The carrier plate of a roll axis must come off toward the front, yet no screw may show on its face. A connecting piece sits behind it, on the hub's nose.

Zero is the plate's back; distances run rearward.
- Plate: four M4 blind threads on an 82 mm circle, at 45° to the axes.
- Hub nose: 67.96 mm diameter. It enters the plate and sets its depth. It has radial M5 threads at 0°, 90° and 270°, 6.75 mm from zero.
- The hub's flange begins at 14.5 mm and must not be touched.
- A stop finger, 16 mm in diameter, stands on the plate at 180°, 56 mm from the axis.
- Load: about 7 kg ahead of it, and 19 N m if the drive stalls.
- One piece, for vacuum.

The piece stays screwed to the plate and slips over the hub with it. Radial screws then hold it from the sides, where a driver can reach while the plate is in place. At stall they share 19 / 0.034 = 560 N, a light load for three M5.

It is a 6061 ring, 13.5 mm thick, which stays 1 mm off the hub's flange, so the nose alone sets the depth. The bore is 68 mm for a close slip fit.

The outside is 96 mm in diameter with four flats, 84 mm across. The flats give the screw heads a square seat and leave an 8 mm wall. The corners between them hold the four M4 screws, whose heads are sunk 7 mm from behind. At 180° the flat clears the stop finger by 6 mm.

Flats and cross holes make it a milling job.

The model, in build123d:

```python
"""Plate adapter. The plate's back lies on z = 0, and rearward is -z."""

import math
from build123d import *

def polar(r, angle, centre=(0, 0)):
    return centre[0] + r * math.cos(math.radians(angle)), centre[1] + r * math.sin(math.radians(angle))


def ring(r, count, start=0, centre=(0, 0)):
    return [polar(r, start + 360 * k / count, centre) for k in range(count)]


CLEAR = {3: 3.4, 4: 4.5, 5: 5.5, 6: 6.6}  # ISO 273, medium
COUNTERBORE = {3: 6.5, 4: 8, 5: 10, 6: 11}
SUNK = 0.4  # a counterbored head lies this far under the face, unless the counterbore's depth is given
LEAD_IN = 0.5
ROLL_NOSE_D = 68
ADAPTER_D, ADAPTER_AF, ADAPTER_T, ADAPTER_SCREWS, ADAPTER_ANGLES = 96, 84, 13.5, ring(41, 4, 45), (0, 90, 270)
UP, DOWN = (Align.CENTER, Align.CENTER, Align.MIN), (Align.CENTER, Align.CENTER, Align.MAX)
OVER = (180, 0, 0)
AXIS = [(0, 0)]


def level(z):
    return Plane.XY.offset(z)


def holes(plane, spots, d, depth):
    """Holes into the plane, or out of it if the depth is negative. Threads are plain, at their major diameter."""
    with Locations(plane), Locations(*spots):
        Cylinder(d / 2, abs(depth), align=DOWN if depth > 0 else UP, mode=Mode.SUBTRACT)


def counterbores(plane, spots, size, depth, sink=None):
    holes(plane, spots, CLEAR[size], depth)
    holes(plane, spots, COUNTERBORE[size], math.copysign(sink or size + SUNK, depth))


def seats(plane, spots, d, depth):
    """Fitting bores, with their lead-in."""
    holes(plane, spots, d, depth)
    with Locations(plane), Locations(*spots):
        Cone(d / 2 + LEAD_IN, d / 2, LEAD_IN, rotation=OVER if depth > 0 else (0, 0, 0), align=UP, mode=Mode.SUBTRACT)


def radial(angle, r, z):
    """The plane that faces outward at that angle."""
    return Plane(origin=(*polar(r, angle), z), x_dir=(0, 0, 1), z_dir=(*polar(1, angle), 0))


with BuildPart() as adapter:
    with BuildSketch():
        Circle(ADAPTER_D / 2)
        Rectangle(ADAPTER_AF, ADAPTER_AF, mode=Mode.INTERSECT)
    extrude(amount=-ADAPTER_T)
    seats(level(-ADAPTER_T), AXIS, ROLL_NOSE_D, -ADAPTER_T)
    counterbores(level(-ADAPTER_T), ADAPTER_SCREWS, 4, -ADAPTER_T, ADAPTER_T - 6.5)
    for angle in ADAPTER_ANGLES:
        holes(radial(angle, ADAPTER_AF / 2, -ADAPTER_T / 2), AXIS, CLEAR[5], 12)

result = adapter.part
```
